- Visible lid over the air distributor on the back of a rehabilitation glove. It keeps the distributor in place, and bears no air pressure.
- Datum: centre of the base's underside; x to the fingers, z up.
- Base rim at z 15. Corners of its plan: (-24, ±38.5) R6, (-1.5, ±45.5) R16, (20.5, ±39) R9, (25, 0) R30. A lip 1 mm thick and 2 mm high stands 1.2 mm inside the edge.
- Distributor: 72 x 12 mm, centred at x 6.5, top face at z 22.
- Tubes at z 15: four of 8 mm leave forward at y ±10.5 and ±31.5. To the rear, one of 8 mm leaves at y -24.5 and a hose of 8.5 mm at y 24.5; both start to turn towards -y inside the wall.
- Two 2.2 mm screws come from below at (-6, ±11), through posts that end at z 12.
- Sleeves and bedding brush over it. 20,000 a year.

This is the face of the glove, so I mould it in black ABS from a polished cavity, with no screw visible from above.

The cover continues the base's seven-sided plan from z 15 to z 24. A broad bevel round the top keeps bedding from catching, and a shallow recess of 0.3 mm marks the badge field. The ceiling lies at z 22, exactly on the distributor, which is trapped without screws of its own.

At the rim the wall is 2.2 mm thick. It steps back to a skirt of about 1 mm that drops over the base's lip with 0.15 mm of play, so the seam can't shift.

Two bosses reach down to z 12 and meet the base's posts. Their holes taper from 1.7 mm, for thread-forming screws. At the root their walls are 1.7 mm thick, as thick as the roof under the badge field, where about 1 mm (60%) is the most that leaves a polished face free of sink marks. Slimmed to that, the walls would taper to about 0.7 mm at the mouth, too thin for a thread-forming screw. So I keep them, and fill the field with a stuck-on badge: 0.25 mm of printed polycarbonate on 0.05 mm of adhesive. It lies flush, and is stiff enough to bridge and hide the dimple that forms over each boss. It's one more piece to buy and stick on.

The tubes cross the seam, so each notch is an open half round, 1 mm wider than its tube, and needs no slide. The two at the rear are 6 mm wider still, for tubes that are already turning.

The part in CadQuery (millimetres):

```python
"""Manifold cover."""

import math
import cadquery as cq

DIGITS = ["little", "ring", "middle", "index", "thumb"]  # in this order: four tubes leave forward, the thumb's to the rear
SHIELD = [(-24, 38.5, 6), (-1.5, 45.5, 16), (20.5, 39, 9), (25, 0, 30)]  # half of the plan: x, y, corner
PORT_Z, MANIFOLD_TOP, BADGE_DEPTH = 15, 24, 0.3
WALL, LIP_T, LIP_H, LIP_PLAY = 2.2, 1, 2, 0.15  # of all shells
MANIFOLD_SCREWS = [(-6, -11), (-6, 11)]
MANIFOLD_BOSS_Z = 12
CHAMBER_X = 6.5
CHAMBER_WIDTH = 12
OUTLET_PITCH, REAR_PORT_Y = 21, 24.5
REAR_SWING = 6  # hose and thumb tube start to turn inside the rear wall
TUBE_D = 8
HOSE_D = 8.5
SMALL_BOSS_D = 5
SMALL_PILOT_D = 1.7
OUTLETS = {digit: cq.Location((CHAMBER_WIDTH / 2, (1.5 - k) * OUTLET_PITCH, 0)) for k, digit in enumerate(DIGITS[:4])}
OUTLETS["thumb"] = cq.Location((-CHAMBER_WIDTH / 2, -REAR_PORT_Y, 0), (0, 0, 180))
HOSE_PORT = cq.Location((-CHAMBER_WIDTH / 2, REAR_PORT_Y, 0), (0, 0, 180))


def flat_pattern(outline):
    face = cq.Face.makeFromWires(cq.Wire.makePolygon([cq.Vector(u, v, 0) for u, v, _ in outline], close=True))
    for u, v, radius in outline:
        corner = min(face.Vertices(), key=lambda vertex: (vertex.Center() - cq.Vector(u, v, 0)).Length)
        face = face.fillet2D(radius, [corner])
    return face.outerWire()


def shield(levels):
    """A solid through the manifold's seven-sided plan at each (inset, z)."""
    half_x, half_y = SHIELD[-1][0], SHIELD[1][1]
    corners = [(x, -y, r) for x, y, r in SHIELD] + SHIELD[-2::-1]
    plans = [
        flat_pattern([(x * (1 - inset / half_x), y * (1 - inset / half_y), r - inset * 0.7) for x, y, r in corners]).moved(cq.Location((0, 0, z)))
        for inset, z in levels
    ]
    return cq.Workplane(obj=cq.Solid.makeLoft(plans, True))


def notch(width, length, swing=0):
    """The room of a round notch along +x, drawn out toward +y by a swing."""
    profile = cq.Workplane("YZ").center(swing / 2, 0)
    profile = profile.slot2D(width + swing, width) if swing else profile.circle(width / 2)
    return profile.extrude(length)


def manifold_notches(reach=22):
    ports = [*((port, TUBE_D, REAR_SWING if digit == "thumb" else 0) for digit, port in OUTLETS.items()), (HOSE_PORT, HOSE_D, REAR_SWING)]
    return [
        cq.Workplane(obj=notch(d + 1, reach + 3, swing).val().moved(cq.Location((CHAMBER_X, 0, PORT_Z)) * port * cq.Location((3, 0, 0))))
        for port, d, swing in ports
    ]


def post(d, z0, z1, draft=1):
    """A round post or hole that is d across at z1, and grows by its draft toward z0."""
    grown = d / 2 + abs(z1 - z0) * math.tan(math.radians(draft))
    radii = (grown, d / 2) if z0 < z1 else (d / 2, grown)
    return cq.Workplane(obj=cq.Solid.makeCone(*radii, abs(z1 - z0), cq.Vector(0, 0, min(z0, z1)), cq.Vector(0, 0, 1)))


ceiling = MANIFOLD_TOP - 2
cover = (
    shield([(0, PORT_Z), (0.2, PORT_Z + 4), (1.6, ceiling), (4.6, MANIFOLD_TOP)])
    .cut(shield([(5.5, MANIFOLD_TOP - BADGE_DEPTH), (5.4, MANIFOLD_TOP)]))  # filled by a stuck-on badge, which hides the sink marks over the bosses
    .cut(shield([(WALL, PORT_Z), (WALL + 0.15, PORT_Z + 3.6), (WALL + 1, ceiling - 1.4), (5.4, ceiling)]))
    .cut(shield([(WALL - LIP_T - LIP_PLAY, PORT_Z), (WALL - LIP_T - LIP_PLAY, PORT_Z + LIP_H + 0.2)]))
)
for room in manifold_notches():
    cover = cover.cut(room)
for x, y in MANIFOLD_SCREWS:
    cover = cover.union(post(SMALL_BOSS_D - 0.4, ceiling + 0.5, MANIFOLD_BOSS_Z).translate((x, y, 0)))
    cover = cover.cut(post(SMALL_PILOT_D - 0.16, MANIFOLD_BOSS_Z, ceiling, 0.5).translate((x, y, 0)))

result = cover
```
